This is the fixed outer cover of a tabletop pan-tilt camera's base, used indoors. Heights z are from the shelf; the pan axis is x = y = 0, with the connectors at +x.
- Floor plate: radius 74.6 mm, top at z 4.5. Four M3 screws come up through it at x ±40, y ±53.
- Connector panel: outer face at x 58.4; 92.6 wide up to z 16, then narrowing to 67.7 at its top edge, z 28.9, whose corners have a radius of 7. Leave it open, with an even seam.
- Turntable rim: radius 46.6 to 48.7, lower edge at z 42. It turns freely, and dust must stay out.
- From above, a key must reach screws at x −33, y ±24.5.
- Motor pulley inside: reaches radius 48.5 at z 37.7.
- Status lens: 39.8 x 3, at z 13 in the front.
- Stay within a 175 mm circle.
- 3,000 a year.

A visible cover with this many openings, at 3,000 a year, suits injection moulding. PC-ABS gives a tough shell with walls of about 2.3 mm.

The rim of the turntable dips into a ring groove with its floor at z 40.8. The inner lip rises to 43.6, so it overlaps the rim by 1.6 mm and dust has to climb over it. The groove's floor is 2 mm thick, which leaves 1.2 mm under the rim and 1.1 mm over the motor's pulley. The mouth has a radius of 43 mm; the two screws lie at 41, so a key goes straight down.

Four 7.8 mm bosses take heat-set M3 inserts, as screws driven into plastic would wear it at each repair. Thin ribs tie them to the skirt.

At the rear the dome overhangs the panel. A 1.2 mm lip comes down to z 29.3 and keeps the seam at 0.4 mm. The core forms this opening; only the lens's slot needs a slide.

CAD program (CadQuery, mm):

```python
"""Base dome."""

import math
import cadquery as cq

FOOT_H = 2.5
BASE_R, SKIRT_R, SKIRT_TOP, LEDGE_R = 77.5, 76.6, 16.3, 75.2
DOME_VIA, DOME_EDGE = (68.2, 27.5), (55, 42.6)  # radius and height: on the dome's arc, and at its upper edge
RECESS_R, DOME_TOP, RECESS_Z = 49.6, 43.6, 40.8  # the turntable's rim dips into this groove
DOME_MOUTH_R, DUST_LIP_R = 43, 45
SKIRT_IN_R, SKIRT_IN_DRAFT = 75.2, 5
BULGE_R, BULGE_TOP, BULGE_ARCH_R, BULGE_SLOPE, BULGE_BLEND = 75.8, 22.5, 65, 30, 4  # the brow over the status light
LIGHT_W, LIGHT_H, LIGHT_Z = 40, 3.2, 13
NOTCH_HALF, NOTCH_TOP_HALF, NOTCH_TOP, SKIRT_END_X = 46.7, 34, 29.3, 59.3  # the opening for the connectors
NOTCH_LIP_T = 1.2  # under the dome's overhang, a lip comes down to the rear panel's upper edge
DOME_BOSSES = [(x, y) for x in (-40, 40) for y in (-53, 53)]
INSERT_D, INSERT_L = 4, 5  # M3 heat-set insert
SHEET = 2
PLATE_TOP = FOOT_H + SHEET
PANEL_X = 58.4


def tan(degrees):
    return math.tan(math.radians(degrees))


def outline(workplane, *corners):
    """A closed sketch. A corner is (u, v), or (u, v, radius) if it is rounded; ("via", u, v) makes its side an arc."""
    path, via = cq.Workplane().moveTo(*corners[0][:2]), None
    for corner in corners[1:]:
        if corner[0] == "via":
            via = corner[1:]
            continue
        path = path.threePointArc(via, corner[:2]) if via else path.lineTo(*corner[:2])
        via = None
    sketch = cq.Sketch().face(path.close().val())
    for corner in corners:
        if corner[0] != "via" and len(corner) == 3:
            nearest = cq.selectors.NearestToPointSelector((*corner[:2], 0))
            sketch = sketch.vertices(nearest).fillet(corner[2]).reset()
    return workplane.placeSketch(sketch)


def about_z(*corners):
    """Revolves an outline of (radius, z)."""
    return outline(cq.Workplane("XZ"), *corners).revolve(360, (0, 0, 0), (0, 1, 0))


def block(x, y, z):
    return cq.Workplane(origin=(x[0], y[0], z[0])).box(x[1] - x[0], y[1] - y[0], z[1] - z[0], centered=False)


def pegs(z, d, length, draft=0):
    """Round bosses or holes that are d across at height z, and narrow upwards by their draft."""
    if draft:
        peg = cq.Solid.makeCone(d / 2, d / 2 - length * tan(draft), length)
    else:
        peg = cq.Solid.makeCylinder(d / 2, length)
    return cq.Workplane(origin=(0, 0, z)).pushPoints(DOME_BOSSES).eachpoint(lambda loc: peg.moved(loc), True, True)


def flared(workplane, u, v, height, draft):
    """A rectangular bar that widens on all sides by its draft."""
    grow = 2 * height * tan(draft)
    return workplane.rect(u, v).workplane(offset=height).rect(u + grow, v + grow).loft()


def curves(body, r_min, r_max):
    """The free-form edges above the skirt whose midpoints lie between two radii."""
    def wanted(edge):
        middle = edge.positionAt(0.5)
        return edge.geomType() == "BSPLINE" and middle.z > SKIRT_TOP and r_min < math.hypot(middle.x, middle.y) < r_max

    return body.edges().filter(wanted)


def bulge(drop):
    """All that lies under the sloping arch of the brow, lowered by drop."""
    slope = cq.Vector(1, 0, tan(BULGE_SLOPE)).normalized()
    axis = cq.Vector(-BULGE_R, 0, BULGE_TOP - drop) + cq.Vector(slope.z, 0, -slope.x) * BULGE_ARCH_R
    return (
        cq.Workplane(cq.Plane(origin=axis, xDir=(0, 1, 0), normal=slope))
        .cylinder(120, BULGE_ARCH_R)
        .intersect(block((-BASE_R - 5, -58), (-45, 45), (SKIRT_TOP - 6, DOME_TOP)))
    )


def dome_skin():
    brow = about_z(
        (0, SKIRT_TOP - 1), (BULGE_R + 0.05, SKIRT_TOP - 1), (BULGE_R - 1, DOME_TOP), (0, DOME_TOP)
    ).intersect(bulge(0))
    brow = curves(brow, LEDGE_R - 0.5, BASE_R).fillet(1)
    skin = about_z(
        (0, FOOT_H), (BASE_R, FOOT_H), (SKIRT_R, SKIRT_TOP, 0.6), (LEDGE_R, SKIRT_TOP),
        ("via", *DOME_VIA), (*DOME_EDGE, 2), (RECESS_R, DOME_TOP, 0.5),
        (RECESS_R - 0.15, RECESS_Z, 0.5), (DUST_LIP_R, RECESS_Z, 0.5), (DUST_LIP_R - 0.15, DOME_TOP), (0, DOME_TOP),
    ).union(brow)
    return curves(skin, 0, LEDGE_R - 1).fillet(BULGE_BLEND)


def skirt_in_r(z):
    return SKIRT_IN_R - (z - FOOT_H) * tan(SKIRT_IN_DRAFT)


def dome_room():
    under = RECESS_Z - 2
    room = about_z(
        (0, 0), (BASE_R, 0), (BASE_R - 1.3, 8),
        ("via", DOME_VIA[0] - 1.8, DOME_VIA[1] - 1.4), (DOME_EDGE[0] - 1.3, DOME_EDGE[1] - 2, 1),
        (RECESS_R + 2.1, DOME_TOP - 2.6, 0.6), (RECESS_R + 2, under, 1),
        (DOME_MOUTH_R + 0.2, under), (DOME_MOUTH_R, DOME_TOP + 1), (0, DOME_TOP + 1),
    )
    return room.union(bulge(2.5)).intersect(about_z((0, 0), (skirt_in_r(0), 0), (skirt_in_r(50), 50), (0, 50)))


def notch_outline(workplane):
    """The rear opening in y and z."""
    lean = 0.25
    return outline(
        workplane,
        (-NOTCH_HALF - lean, 0), (NOTCH_HALF + lean, 0), (NOTCH_HALF, SKIRT_TOP, 2),
        (NOTCH_TOP_HALF, NOTCH_TOP, 7), (-NOTCH_TOP_HALF, NOTCH_TOP, 7), (-NOTCH_HALF, SKIRT_TOP, 2),
    )


def skirt_ends():
    """What the flat takes off the skirt's two ends beside the opening."""
    return (
        outline(cq.Workplane("XZ"), (SKIRT_END_X + 0.35, 0), (70, 0), (70, 20), (SKIRT_END_X - 0.05, 20))
        .extrude(55, both=True)
        .cut(block((50, 75), (-44, 44), (-1, 21)))
    )


bosses = pegs(PLATE_TOP, 7.8, 28, -0.6)
for x, y in DOME_BOSSES:
    r = math.hypot(x, y)
    radial = cq.Plane(origin=(0, 0, PLATE_TOP + 1.5), xDir=(x, y, 0), normal=(0, 0, 1))
    bosses = bosses.union(flared(cq.Workplane(radial).center((r + 3 + BASE_R) / 2, 0), BASE_R - r - 3, 1, 20, 0.6))
bosses = bosses.cut(pegs(PLATE_TOP, INSERT_D, INSERT_L + 1.5))
bosses = bosses.cut(pegs(PLATE_TOP + INSERT_L + 1.5, INSERT_D - 0.1, 22, 0.6))

# the lip over the panel
lip = flared(
    cq.Workplane(origin=(PANEL_X - NOTCH_LIP_T / 2, 0, NOTCH_TOP - 0.5)), NOTCH_LIP_T, 2 * NOTCH_TOP_HALF, 10, 0.7
)
hollow = dome_room().cut(bosses).cut(lip)

dome = (
    dome_skin()
    .cut(hollow)
    .cut(notch_outline(cq.Workplane("YZ", origin=(50, 0, 0))).extrude(30))
    .cut(skirt_ends())
    .cut(cq.Workplane("YZ", origin=(-66, 0, LIGHT_Z)).slot2D(LIGHT_W, LIGHT_H).extrude(-15))
)

result = dome
```
